Each rounded corner of a printer's base needs a skin that hides motor and wiring and comes off for service. Measure from the corner's centre line, with heights from the floor plate; the deck's underside is at 140 mm. The skin lies on two posts whose outer faces touch a 103.5 mm radius about that line, at the two ends of a 120° arc. Past each tangent point by 8.1 mm, the post offers a pilot hole for a #4 screw at 45 mm and a #10 nut at 108 mm. Along the same line, nuts stand about 1.4 mm proud of the post, 11 to 16 mm from floor and deck. Flat covers lie over both ends of the skin, held by the #10 screws. It carries no load but handling. Three go on each machine, so 6,000 a year.

A thin skin is enough, because the posts carry the covers. It is smoked acrylic, 1.5 mm thick, laser cut flat with its holes and then bent hot round a former. Bent cold to this radius, it would keep a stress of about 3,200 × 0.75/104 = 23 MPa and could craze at the holes; heat removes that.

The bend has a 105 mm outer radius over 120°. A straight tail of 14.1 mm at each end gives the screws and covers a flat seat. The height is 139.6 mm, which leaves 0.2 mm at floor and deck.

Each tail has a 3.1 mm hole for the #4 screw, which holds the trim when the cover is off, and a 5.1 mm hole that the cover's screw passes. The tails' four corners are notched 11 × 17 mm, so that the skin lies flat past the proud nuts.

CAD program (FreeCAD, mm):

```python
"""Base trim. The z axis is the corner's centre line; z = 0 is the trim's lower edge, 0.2 mm above the floor plate."""

import math
import FreeCAD as App
import Part
from FreeCAD import Vector

BOARD = 6
TRIM_T = 1.5
FOOT_H = 19
BASE_H = 140
FLOOR_TOP = FOOT_H + BOARD
DECK_Z = FLOOR_TOP + BASE_H
HOLE4 = 3.1
HOLE10 = 5.1
LOBE_C = 111
TRIM_R = 105
FLAT_X = LOBE_C * math.cos(math.radians(30))
TAIL_X = 82
POST_X = 88
THUMB_Z, TRIM_SCREW_Z = DECK_Z - 32, FLOOR_TOP + 45


def turned(x, y, degrees):
    c, s = math.cos(math.radians(degrees)), math.sin(math.radians(degrees))
    return Vector(x * c - y * s, x * s + y * c, 0)


TRIM_NOTCH = (11, 17)
TRIM_GAP = 0.2  # over and under trims and covers
BASE_TRIM_HOLES = ((THUMB_Z - FLOOR_TOP - TRIM_GAP, HOLE10), (TRIM_SCREW_Z - FLOOR_TOP - TRIM_GAP, HOLE4))
height = BASE_H - 2 * TRIM_GAP
screw_holes = BASE_TRIM_HOLES
notches = (0, height)

# A 120 degree arc with a straight tail at each end
tail = FLAT_X - TAIL_X
inner_r = TRIM_R - TRIM_T
outer = [turned(tail, TRIM_R, -60), turned(0, TRIM_R, -60), turned(0, TRIM_R, 60), turned(-tail, TRIM_R, 60)]
inner = [turned(tail, inner_r, -60), turned(0, inner_r, -60), turned(0, inner_r, 60), turned(-tail, inner_r, 60)]
profile = Part.Wire([
    Part.makeLine(outer[0], outer[1]),
    Part.Arc(outer[1], Vector(0, TRIM_R, 0), outer[2]).toShape(),
    Part.makeLine(outer[2], outer[3]),
    Part.makeLine(outer[3], inner[3]),
    Part.makeLine(inner[3], inner[2]),
    Part.Arc(inner[2], Vector(0, inner_r, 0), inner[1]).toShape(),
    Part.makeLine(inner[1], inner[0]),
    Part.makeLine(inner[0], outer[0]),
])
strip = Part.Face(profile).extrude(Vector(0, 0, height))

cutters = []
for s in (-1, 1):
    tools = []
    for z, d in screw_holes:
        start = Vector(s * (FLAT_X - POST_X), TRIM_R - 2 * TRIM_T, z)
        tools.append(Part.makeCylinder(d / 2, 4 * TRIM_T, start, Vector(0, 1, 0)))
    for z in notches:  # clear of the posts' captive nuts
        corner = Vector(s * tail - TRIM_NOTCH[0], TRIM_R - 2 * TRIM_T, z - TRIM_NOTCH[1])
        tools.append(Part.makeBox(2 * TRIM_NOTCH[0], 4 * TRIM_T, 2 * TRIM_NOTCH[1], corner))
    for tool in tools:
        tool.rotate(Vector(0, 0, 0), Vector(0, 0, 1), -s * 60)
    cutters += tools

result = strip.cut(cutters)
Part.show(result)
```
